Each toy helicopter has two of these blades, so 1,000,000 a year. The rotor should measure at least 110 mm across and be safe to flick with a finger.

Distances are from the rotor's centre, outward. The hub ends at 3.9 mm. A cross-shaped axle, 4.8 mm over the tips with 1.8 mm arms, sticks out of it to 11.9 mm, and the blade must hold on this alone. The top of the body is 12.1 mm below the axle's centre. The tail rotor, centred 80 mm behind, reaches up to 3.5 mm below that line.

The finger pushes the tip sideways with up to 2 N. Blades are pulled off and reused in other models, so a standard 4.9 mm pin hole, counterbored 6.2 by 0.8 mm, is wanted at 16 mm.

The blade has a deep socket at its root and a flat paddle beyond. The socket runs from 4.1 to 12.0 mm and uses all of the axle. It is 0.04 mm tight on two arm tips, and a slit underneath lets it spring. The pin hole sits in an eye 7.8 mm high at 16 mm.

The paddle is 11 mm wide and 1.8 mm thick, and ends at 62 mm, for a rotor of 124 mm. Its corners are rounded to 4.5 mm and its edges to 0.7 mm for fingers. A spine that tapers from 3.6 to 2.2 mm thick leads from the eye into the paddle, so the section doesn't change at one step.

Sideways the blade is strong: where the socket ends, 2 N × 50 mm gives about 4 MPa in ABS.

It is injection moulded, parted along its edge, with a slide for the socket. The gate is near the root.

The part in CadQuery (millimetres):

```python
"""Main blade. Along x from the mast: axle socket, eye, spine and paddle."""

import math

import cadquery as cq

U = 8
PLAY = 0.2
THICK = U - PLAY
THIN = THICK / 2
WIDTH = 7.4
BORE, SEAT, SEAT_DEPTH = 4.9, 6.2, 0.8
AXLE = 4.8
ARM = 1.8
ARM_FILLET = 0.4
DRAFT = 1
GRIP = 0.04  # of an axle in a cross hole
LAND, SNUG = 0.6, 0.02  # a cross hole bears on the tips of two arms, and is snug on their flanks
RELIEF, RELIEF_FILLET = 2, 0.4  # its other slot clears the axle, so that the wall can spring oval
MOUTH, MOUTH_DRAFT = 1, 3  # a hole is straight where it grips, and opens out at each end
SLIT = 1
NECK = 7.2
ROTOR_RADIUS, BLADE_WIDTH, BLADE_THICK, BLADE_TIP, BLADE_EDGE = 62, 11, 1.8, 4.5, 0.7
BLADE_ROOT, BLADE_SHOULDER, BLADE_HOLE = 6.7, 23, 3.2
SPINE_END, SPINE_WIDTH, SPINE_ROOT, SPINE_TIP = 29, 5.5, 3.6, 2.2


def bore(start, end, diameter):
    """The room of a round hole along x."""
    return cq.Workplane("YZ", origin=(start, 0, 0)).circle(diameter / 2).extrude(end - start)


def socket(mouth, depth):
    """The room of a cross socket along x, which grips along y over its whole depth.

    Two lands grip the arms along y; those along z are clear.
    """
    plane = cq.Workplane("YZ", origin=(mouth, 0, 0))
    lands = plane.rect(U, LAND).extrude(depth).cut(bore(mouth, mouth + depth, AXLE - GRIP))
    return (
        plane.rect(U, ARM + SNUG).extrude(depth)
        .union(plane.rect(RELIEF, U).extrude(depth))
        .intersect(bore(mouth, mouth + depth, BORE))
        .edges("|X").filter(lambda e: abs(e.Center().z) > ARM).fillet(RELIEF_FILLET)
        .edges("|X").filter(lambda e: max(abs(e.Center().y), abs(e.Center().z)) < ARM).fillet(ARM_FILLET)
        .cut(lands)
    )


def pin_hole(thick=THICK):
    """The room of a pin hole along z, with a seat for collar or lip in each face."""
    straight = thick / 2 - SEAT_DEPTH - MOUTH
    slope = math.tan(math.radians(MOUTH_DRAFT))
    return (
        cq.Workplane("XZ")
        .polyline([
            (0, 0),
            (BORE / 2, 0),
            (BORE / 2, straight),
            (BORE / 2 + MOUTH * slope, straight + MOUTH),
            (SEAT / 2 - SEAT_DEPTH * slope, straight + MOUTH),
            (SEAT / 2, thick / 2),
            (0, thick / 2),
        ])
        .close()
        .revolve(360, (0, 0, 0), (0, 1, 0))
        .mirror("XY", union=True)
    )


def slit(length, width=SLIT):
    """The room of a slit along x, in the underside only."""
    return cq.Workplane("XY").slot2D(length, width).extrude(-U)


paddle = (
    cq.Workplane("XY")
    .polyline([
        (2 * U, -NECK / 2), (BLADE_SHOULDER, -BLADE_WIDTH / 2), (ROTOR_RADIUS, -BLADE_WIDTH / 2),
        (ROTOR_RADIUS, BLADE_WIDTH / 2), (BLADE_SHOULDER, BLADE_WIDTH / 2), (2 * U, NECK / 2),
    ])
    .close()
    .extrude(BLADE_THICK / 2, both=True)
    .edges("|Z").filter(lambda e: e.Center().x > 2 * U + PLAY).fillet(BLADE_TIP)
    .edges("not |Z").filter(lambda e: e.Center().x > 2 * U + PLAY).fillet(BLADE_EDGE)
)

spine = (
    cq.Workplane("XZ")
    .polyline([
        (2 * U, -SPINE_ROOT / 2), (SPINE_END, -SPINE_TIP / 2),
        (SPINE_END, SPINE_TIP / 2), (2 * U, SPINE_ROOT / 2),
    ])
    .close()
    .extrude(SPINE_WIDTH / 2, both=True)
)

eye = (
    cq.Workplane("XY", origin=(2 * U, 0, 0))
    .circle(WIDTH / 2)
    .extrude(THIN, taper=DRAFT)
    .mirror("XY", union=True)
)

blade = (
    paddle
    .union(spine)
    .union(eye)
    .union(bore(U - THIN, 1.5 * U, BLADE_ROOT))
    .union(bore(1.5 * U, 2 * U, NECK))
    .cut(socket(U - THIN, U / 2 + THIN))
    .cut(slit(2 * (THICK - PLAY)).translate((U - THIN, 0, 0)))  # the socket is slit underneath
    .cut(pin_hole().translate((2 * U, 0, 0)))
    .cut(cq.Workplane("XY", origin=(3 * U, 0, 0)).circle(BLADE_HOLE / 2).extrude(THIN, both=True))
)

result = blade
```
